- Housing of a hand valve that lets nitrogen slowly into a vacuum chamber; 40 a year.
- Datum: the sealing face of its 304L flange, z outward. The flange has a 24 mm hole, then a 28.3 socket from z 6 to 12.7. Its M6 bolt heads, on a 58.7 circle, reach z 18.3.
- Stem, when shut: a 1.98 needle; a 9.2 nose with its end at z 9.7; behind that a 7 x 2 O-ring; a 19 disc that stops at z 13. A 19 bellows follows.
- A guide with a 21.9 spigot closes the top at z 39, on a 22 x 2 O-ring. A 47 bonnet above takes three M4 screws on a 37 circle.
- Gas tube: 8 outside, 4 inside, radial at z 26.
- Loads: 1.8 kN of stem thrust; 100 N across the gas tube, 62 from the axis.
- Bakes at 150 °C.

Everything that must line up with the stem is turned on one axis: throat, seat, cavity and seal recess. The metal is 304L, to weld to the flange and the gas tube.

The throat is reamed to 2 mm, 3.4 long, and leaves the needle 0.01 a side. Above it a 9.5 well clears the nose, and a 45° cone opening to 12.8 takes the O-ring. The floor round the cone, at z 13, stops the disc in metal: 1800/(π/4 x (19² - 12.8²)) = 12 MPa.

The cavity is 22 across, so gas has 1.5 mm all round the bellows. At the top a recess 27.4 across and 1.5 deep squeezes the 2 mm ring by 25%.

Outside, a 28 spigot enters the flange. A 32 neck leaves over 7 mm beside the bolt heads, and the 47 head, 5 thick, holds the M4 threads. The gas tube sits in a socket 8.3 across and 3 deep, which leaves 2 mm of the neck's 5 mm wall behind it.

CAD program (OpenSCAD, mm):

```openscad
// Valve body.

$fn = 96;

WELD_LIP = 6;     // the flange's sealing face to the end of the 28 spigot
WELD_PLAY = 0.3;  // the tube's play in its socket
REDUCER_TUBE = 28;
NECK_D = 32;
HEAD_D = 47;
HEAD_Z = 34;
BODY_END = 39;
INLET_Z = 26;
INLET_D = 8;
INLET_FROM = 13;
BONNET_SCREWS = 3;
BONNET_CIRCLE = 37;
THROAT_D = 2;
WELL_D = 9.5;
SEAT_D = 12.8;
SEAT_Z = 13;
CAVITY_D = 22;
SEAL_GAP = 1.5;
GLAND_D = 27.4;
NOSE_T = 1;
SEAL_GROOVE = 2.3;
CONE_Z = SEAT_Z - (SEAT_D - WELL_D) / 2;
NOSE_Z = SEAT_Z - SEAL_GROOVE - NOSE_T;
WELL_Z = NOSE_Z - 0.3;
SHOULDER_Z = 13;
INLET_SOCKET = INLET_D + WELD_PLAY;
INLET_BORE = 4;
eps = 0.01;

module blank() {
    rotate_extrude()
        polygon([
            [THROAT_D / 2, WELD_LIP],
            [REDUCER_TUBE / 2, WELD_LIP],
            [REDUCER_TUBE / 2, SHOULDER_Z],
            [NECK_D / 2, SHOULDER_Z],
            [NECK_D / 2, HEAD_Z],
            [HEAD_D / 2, HEAD_Z],
            [HEAD_D / 2, BODY_END],
            [GLAND_D / 2, BODY_END],
            [GLAND_D / 2, BODY_END - SEAL_GAP],
            [CAVITY_D / 2, BODY_END - SEAL_GAP],
            [CAVITY_D / 2, SEAT_Z],
            [SEAT_D / 2, SEAT_Z],
            [WELL_D / 2, CONE_Z],
            [WELL_D / 2, WELL_Z],
            [THROAT_D / 2, WELL_Z]
        ]);
}

module bonnet_holes() {
    for (i = [0 : BONNET_SCREWS - 1])
        rotate([0, 0, 90 + i * 360 / BONNET_SCREWS])
            translate([BONNET_CIRCLE / 2, 0, HEAD_Z - eps])
                cylinder(r = 2, h = BODY_END - HEAD_Z + 2 * eps);  // M4
}

module inlet() {
    translate([0, 0, INLET_Z])
        rotate([0, 90, 0]) {
            cylinder(d = INLET_BORE, h = NECK_D / 2);
            translate([0, 0, INLET_FROM])
                cylinder(d = INLET_SOCKET, h = NECK_D / 2 - INLET_FROM + eps);
        }
}

difference() {
    blank();
    bonnet_holes();
    inlet();
}
```
